An eight-pole servo motor for 4000 rpm needs the sheet from which its 176 mm long stator core is stacked. The core is held without play in an aluminium housing bored 90.0 mm, which grows 0.06 mm more than the core at full load, and must pass on 30 N m; the rotor inside measures 48.6 mm and needs at least 0.6 mm of running gap. Twelve coils, each spanning 45 degrees, are wound in from the bore with one coil side to a slot: 22 turns of two 0.8 mm wires, plus 0.25 mm of insulation on the slot wall and a closing wedge. The peak flux density in the gap is about 0.82 T. Output is 3,000 cores a year.

Eight poles at 4000 rpm mean 267 Hz, so iron loss picks the steel: M270-35A, 0.35 mm thick. At 503 sheets a core, or 1.5 million a year, a progressive die is the only sensible process, and strip with bonding varnish makes the stack solid without welds.

The outside is 90.1 mm. After the housing's 0.06 mm of extra growth, 0.04 mm of interference is left. The 50 mm bore gives a 0.7 mm gap.

Twelve coils with two sides each need 24 slots. The teeth are parallel and 3.4 mm wide: 0.82 T over a 6.5 mm slot pitch gives about 1.6 T in the tooth, close to saturation but not beyond it. Each slot has some 58 mm² for 22 mm² of copper, and its round bottom suits a folded liner. The mouth is 2 mm wide, so the 0.8 mm wires pass. Behind the slots, 6.6 mm of yoke runs at only about 0.8 T.

CAD program (CadQuery, mm):

```python
"""Stator lamination."""

from math import cos, radians, sin, tan
import cadquery as cq

STATOR_SHEET = 0.35  # thin, for the iron loss at 267 Hz
STATOR_D = 90
STATOR_BORE = 50
STATOR_SHRINK = 0.1  # the housing grows 0.06 more than the core at full load
SLOTS = 24
SLOT_HALF = 180 / SLOTS
TOOTH_W, SLOT_MOUTH, SLOT_TOP, SLOT_CENTRE = 3.4, 2, 26, 35.5
SLOT_R = SLOT_CENTRE * sin(radians(SLOT_HALF)) - TOOTH_W / 2


def slot_width(y):
    """Half the width of a slot between parallel teeth."""
    return y * tan(radians(SLOT_HALF)) - TOOTH_W / 2 / cos(radians(SLOT_HALF))


x, y = SLOT_R * cos(radians(SLOT_HALF)), SLOT_CENTRE - SLOT_R * sin(radians(SLOT_HALF))
mouth = cq.Workplane("XY").center(0, SLOT_TOP).rect(SLOT_MOUTH, 4).extrude(STATOR_SHEET)
slot = (
    cq.Workplane("XY")
    .moveTo(x, y)
    .lineTo(slot_width(SLOT_TOP), SLOT_TOP)
    .lineTo(-slot_width(SLOT_TOP), SLOT_TOP)
    .lineTo(-x, y)
    .threePointArc((0, SLOT_CENTRE + SLOT_R), (x, y))
    .close()
    .extrude(STATOR_SHEET)
    .union(mouth)
)
slots = (
    cq.Workplane("XY")
    .polarArray(0, SLOT_HALF, 360, SLOTS)
    .eachpoint(lambda loc: slot.val().moved(loc))
)

lamination = (
    cq.Workplane("XY")
    .circle((STATOR_D + STATOR_SHRINK) / 2)
    .circle(STATOR_BORE / 2)
    .extrude(STATOR_SHEET)
    .cut(slots)
)

result = lamination
```
